- Joins a drone's folding arm to its hinge, and houses the arm's lock.
- Datum: hinge axis, x along the arm, z from the middle of the hinge tongue.
- Tongue: 12.8 thick over its bushes; its flat stop faces lie at x 10. Pin: 3.98.
- Lock bolt: 6.96, on the x axis, from x 7 to 30; travels 3.2 outward. Spring behind it: 4.5 across, 14 long. Two 4.2 buttons stand out sideways at x 26.
- Spar: tube with a 10 × 10 bore, mouth at x 62, z 4.6, rising by 2.5°.
- A 4 mm cable comes up from below into the spar.
- Room in the fairing: z ±11.5, y ±7.4 with rounded corners. Past x 20 it narrows towards the bottom: at x 57, y ±7 is free only above z −3.8.
- Loads: 29 N upward at x 239 in a landing; 16 N at x 221 in flight.
- Outdoors; low mass.
- 400 a year.

The landing puts 29 × 0.239 = 6.9 N·m on the hinge, within a height of 23 mm. That calls for 7075-T6, milled from the solid, mostly as one side profile 14 mm thick.

The fork leaves 0.1 mm at each side of the tongue, with ears 4.8 mm thick. Its bottom meets the tongue's flats and stops the arm. Round reliefs in the inside corners let a cutter through.

A 7 mm bore guides the bolt with 0.04 of play and steps down to 5 mm for the spring. A cross slot lets the buttons travel 3.2 mm, and leaves 0.6 mm inward for wear of the bolt.

The spigot is 9.9 mm square and 15 long, for a 0.05 mm glue line. A groove 5 mm wide takes the cable through its underside. At the spar's mouth 5.1 N·m on that slotted section gives about 54 MPa. Edges bevelled by 1 mm clear the fairing's corners, and a window above the bolt saves mass.

CAD program (OpenSCAD, mm):

```openscad
// Arm root. Fork, guide of the lock bolt, and a spigot that is bonded in the spar. Its bevels clear the fairing's corners

$fn = 96;
eps = 0.01;

SIDES = [1, -1];
STOP_R = 10;
PIN_D = 4;
PIN_HEAD = 1.2;
ARM_LENGTH = 221;
EAR_Z = 12.5;
FORK_Z = 6.5;
ROOT_T = 14;
ROOT_NOSE = -3.5;
ROOT_HEEL = 13;
ROOT_KEEL = -3.6;
ROOT_BEVEL = 1;
ROOT_WINDOW_X = [16.5, 43];
ROOT_WINDOW_Z = 7.1;
ROOT_WINDOW_W = 4.8;
ROOT_GROOVE_X = 49.5;  // the cable's way into the spar
ROOT_GROOVE_W = 5;
ROOT_GROOVE_TOP = 4.8;
BOND = 0.05;
POD_Z = 3;
POD_CANT = 2.5;
SPAR_X = [-159, -43];
SPAR_Z = 8.5;
SPAR_SIDE = 12;
SPAR_WALL = 1;
SPIGOT_LENGTH = 15;
SPIGOT_HALF = SPAR_SIDE / 2 - SPAR_WALL - BOND;
BOLT_D = 7;
BOLT_END = 30;
BOLT_TRAVEL = 3.2;
BUTTON_X = 26;
BUTTON_D = 4.2;
BUTTON_SLOT = [BUTTON_X - 0.3, BUTTON_X + BOLT_TRAVEL - 0.3];
BUTTON_SLOT_W = BUTTON_D + 0.6;  // leaves the bolt 0.6 to follow wear
BOLT_BORE_END = BOLT_END + BOLT_TRAVEL + 0.8;
SPRING_POCKET = 5;
DRILL_POINT = 0.6;
SPRING_FITTED = 14;

// The x and z that a point of the pod has outside it.
function seen_from_pod(x, z) = [
    ARM_LENGTH + x * cos(POD_CANT) - z * sin(POD_CANT),
    POD_Z + x * sin(POD_CANT) + z * cos(POD_CANT)
];

// A point of the root's spigot, from the middle of the spar's mouth.
function on_spigot(along, up) = seen_from_pod(SPAR_X[0] + along, SPAR_Z + up);

function unit(v) = v / norm(v);

// The arc that rounds corner p between its neighbours a and b.
function rounded(a, p, b, r) =
    let (
        u = unit(a - p),
        v = unit(b - p),
        half = acos(u * v) / 2,
        centre = p + unit(u + v) * r / sin(half),
        from = p + u * r / tan(half) - centre,
        start = atan2(from[1], from[0]),
        sweep = (180 - 2 * half) * sign(cross(p - a, b - p)),
        steps = max(2, ceil(abs(sweep) * $fn / 360))
    )
    [for (i = [0 : steps]) centre + r * [cos(start + sweep * i / steps), sin(start + sweep * i / steps)]];

module block(xs, ys, zs) {
    translate([min(xs), min(ys), min(zs)])
        cube([abs(xs[1] - xs[0]), abs(ys[1] - ys[0]), abs(zs[1] - zs[0])]);
}

// A polygon; a third number rounds that corner.
module figure(points) {
    n = len(points);
    xy = [for (p = points) [p[0], p[1]]];
    polygon([
        for (i = [0 : n - 1])
            let (r = len(points[i]) > 2 ? points[i][2] : 0)
            each (r > 0 ? rounded(xy[(i + n - 1) % n], xy[i], xy[(i + 1) % n], r) : [xy[i]])
    ]);
}

module slot(xs, z, w) {
    hull()
        for (x = xs)
            translate([x, z]) circle(d = w);
}

// Fork, neck and spigot from the side. The neck is as deep as the fairing lets it be,
// and the fork's inside corners are relieved for the cutter.
module root_outline() {
    ear = EAR_Z - PIN_HEAD;
    relief = 1.6;
    lead = 0.6;
    fork = [[STOP_R, FORK_Z, 0], [ROOT_NOSE, FORK_Z, 0.5], [ROOT_NOSE, ear, 1.5]];
    spigot = [[-0.5, SPIGOT_HALF], [SPIGOT_LENGTH - lead, SPIGOT_HALF], [SPIGOT_LENGTH, SPIGOT_HALF - lead]];
    top = [[57, ear, 6], for (p = spigot) on_spigot(p[0], p[1])];
    keel = [
        for (i = [2 : -1 : 0]) on_spigot(spigot[i][0], -spigot[i][1]),
        [57, ROOT_KEEL, 3],
        [46, ROOT_KEEL, 10],
        [ROOT_HEEL + 5, -7, 6],
        [ROOT_HEEL, -ear, 1]
    ];
    difference() {
        figure(concat(fork, top, keel, [for (i = [2 : -1 : 0]) [fork[i][0], -fork[i][1], fork[i][2]]]));
        for (s = SIDES)
            translate([STOP_R - 1.1, s * (FORK_Z - 1.1)]) circle(relief);
    }
}

module bevelled() {
    ear = EAR_Z - PIN_HEAD;
    hull()
        for (b = [0, ROOT_BEVEL]) {
            y = ROOT_T / 2 - ROOT_BEVEL + b;
            block([ROOT_NOSE + b, ARM_LENGTH - b], [-y, y], [b - ear, ear - b]);
        }
}

module bolt_bore() {
    r = BOLT_D / 2;
    pocket = SPRING_POCKET / 2;
    seat = BOLT_END + SPRING_FITTED - 0.15;
    rotate([0, 90, 0])
        rotate_extrude()
            polygon([
                [0, STOP_R - 1],
                [r, STOP_R - 1],
                [r, BOLT_BORE_END],
                [r - 0.1, BOLT_BORE_END],
                [r - 0.1, BOLT_BORE_END + 0.5],
                [pocket, BOLT_BORE_END + 0.5 + DRILL_POINT * (r - 0.1 - pocket)],
                [pocket, seat],
                [0, seat + DRILL_POINT * pocket]
            ]);
}

difference() {
    intersection() {
        rotate([90, 0, 0])
            linear_extrude(ROOT_T + 2 * eps, center = true)
                difference() {
                    root_outline();
                    slot(BUTTON_SLOT, 0, BUTTON_SLOT_W);
                    slot(ROOT_WINDOW_X, ROOT_WINDOW_Z, ROOT_WINDOW_W);
                }
        bevelled();
    }

    // spigot's sides
    translate([ARM_LENGTH, 0, POD_Z])
        rotate([0, -POD_CANT, 0])
            for (s = SIDES)
                block(SPAR_X, [s * SPIGOT_HALF, s * ROOT_T], [0, 2 * SPAR_Z]);

    // cable groove
    translate([ROOT_GROOVE_X, 0, -EAR_Z])
        cylinder(d = ROOT_GROOVE_W, h = EAR_Z + ROOT_GROOVE_TOP);
    block([ROOT_GROOVE_X, ARM_LENGTH], [-ROOT_GROOVE_W / 2, ROOT_GROOVE_W / 2], [-EAR_Z, ROOT_GROOVE_TOP]);

    // hinge pin
    cylinder(d = PIN_D, h = 2 * EAR_Z, center = true);

    bolt_bore();
}
```
